The front bumper of a robotic floor sweeper hangs on two arms that swing about one cross axis, and this part forms that axis; two 5 mm steel ribs of the frame carry it, with their outer faces 120 mm to each side of the middle, and they may be bored up to 24 mm for it. Each arm turns on a shoulder screw (10 mm shoulder, M8 thread 13 mm long) that seats on the part's end, and the flange of the arm's bush, 18 mm across, begins 185 mm from the middle and needs 0.5 mm of play. A hard knock on a corner of the bumper puts 1,100 N on one arm, square to the axis and 190 mm from the middle; the machine works indoors in dust, and 100 are needed a year.

The ends must stop 0.5 mm short of the bush flanges, which makes the bar 369 mm long. The knock acts 70 mm outside a rib, so the bar bends there with 77 Nm. A solid 20 mm round has a section modulus of 785 mm³, which gives 98 MPa against the 235 MPa of S235. The same diameter leaves a 19 mm end face inside its chamfer, enough to back the whole 18 mm flange.

Bright bar already has the right diameter, so the lathe only faces the ends and taps them. Each M8 hole is 18 mm deep, 5 more than the screw's thread. Mild steel welds straight to the ribs. The bar is powder-coated with the frame, with its threads masked.

The model, in build123d:

```python
"""Pivot bar."""

import math
from build123d import *

BUMPER_ARM_X = 186
PIVOT_PLAY = 1.5


def sheet_of(axis, level=0):
    """The sketch plane square to an axis. Its coordinates are y, z for "x"; x, z for "y"; x, y for "z"."""
    return {"x": Plane.YZ.offset(level), "y": Plane.XZ.offset(-level), "z": Plane.XY.offset(level)}[axis] if isinstance(axis, str) else axis.offset(level)


def path(points, closed=True):
    """Edges through (u, v) corners. (u, v, r) is rounded; (u, v, "arc") lies on an arc between its neighbours."""
    spots, count, runs = [Vector(p[0], p[1]) for p in points], len(points), []
    for i, (point, here) in enumerate(zip(points, spots)):
        kind = point[2] if len(point) > 2 else 0
        if kind == "arc":
            runs.append((spots[i - 1], here, spots[(i + 1) % count]))
        elif kind:
            back, on = (spots[i - 1] - here).normalized(), (spots[(i + 1) % count] - here).normalized()
            half = math.acos(back.dot(on)) / 2
            runs.append((here + back * kind / math.tan(half), here + (back + on).normalized() * (kind / math.sin(half) - kind), here + on * kind / math.tan(half)))
        else:
            runs.append((here,))
    edges = []
    for i, run in enumerate(runs):
        if len(run) == 3:
            edges.append(Edge.make_three_point_arc(*run))
        after = runs[(i + 1) % count][0]
        if (closed or i < count - 1) and (after - run[-1]).length > 1e-5:
            edges.append(Edge.make_line(run[-1], after))
    return edges


def sketch(axis, level, points):
    """A face on that plane, looking along the axis."""
    flat = Face(Wire(path(points)))
    return sheet_of(axis, level) * (flat if (flat.normal_at().Z > 0) != (axis == "y") else -flat)


WAYS = {"+x": ((1, 0, 0), (0, 1, 0)), "-x": ((-1, 0, 0), (0, 1, 0)), "+y": ((0, 1, 0), (1, 0, 0)), "-y": ((0, -1, 0), (1, 0, 0)), "+z": ((0, 0, 1), (1, 0, 0)), "-z": ((0, 0, -1), (1, 0, 0))}


def at(x, y, z, way="+z"):
    """A place whose z axis points that way."""
    if isinstance(way, str):
        return Plane((x, y, z), x_dir=WAYS[way][1], z_dir=WAYS[way][0]).location
    way = Vector(way).normalized()
    across = Vector(0, 0, 1).cross(way) if abs(way.Z) < 0.9999 else Vector(0, 1, 0).cross(way)
    return Plane((x, y, z), x_dir=across, z_dir=way).location


def bores(places, d, top, bottom):
    """Cylinders on the z axes of the places, between two levels."""
    return [place * Solid.make_cylinder(d / 2, top - bottom, Plane((0, 0, bottom))) for place in places]


def lathe_outline(outside, inside=(), chamfer=0.5):
    """The half section, as r, z, of steps (diameter, from, to); each outside corner is chamfered."""
    bore = [(d / 2, z) for d, low, high in inside for z in (low, high)] or [(0, outside[0][1]), (0, outside[-1][2])]
    spots, outline = [Vector(p) for p in [(d / 2, z) for d, low, high in outside for z in (low, high)] + bore[::-1]], []
    for before, here, after in zip(spots[-1:] + spots, spots, spots[1:] + spots[:1]):
        sharp = here.X > 0 and (here - before).cross(after - here).Z > 0
        outline += [here + (other - here).normalized() * chamfer for other in (before, after)] if sharp else [here]
    return [(p.X, p.Y) for p in outline]


def half_section(outside, inside=(), chamfer=0.5):
    return sketch("y", 0, lathe_outline(outside, inside, chamfer))


PIVOT_BAR_D = 20
PIVOT_BAR, PIVOT_TAP = [(PIVOT_BAR_D, PIVOT_PLAY - BUMPER_ARM_X, BUMPER_ARM_X - PIVOT_PLAY)], 18
steps = PIVOT_BAR

with BuildPart() as part:
    revolve(half_section(steps), Axis.Z)
    add(bores([at(0, 0, steps[-1][2]), at(0, 0, steps[0][1], "-z")], 8, 0, -PIVOT_TAP), mode=Mode.SUBTRACT)

result = part.part
```
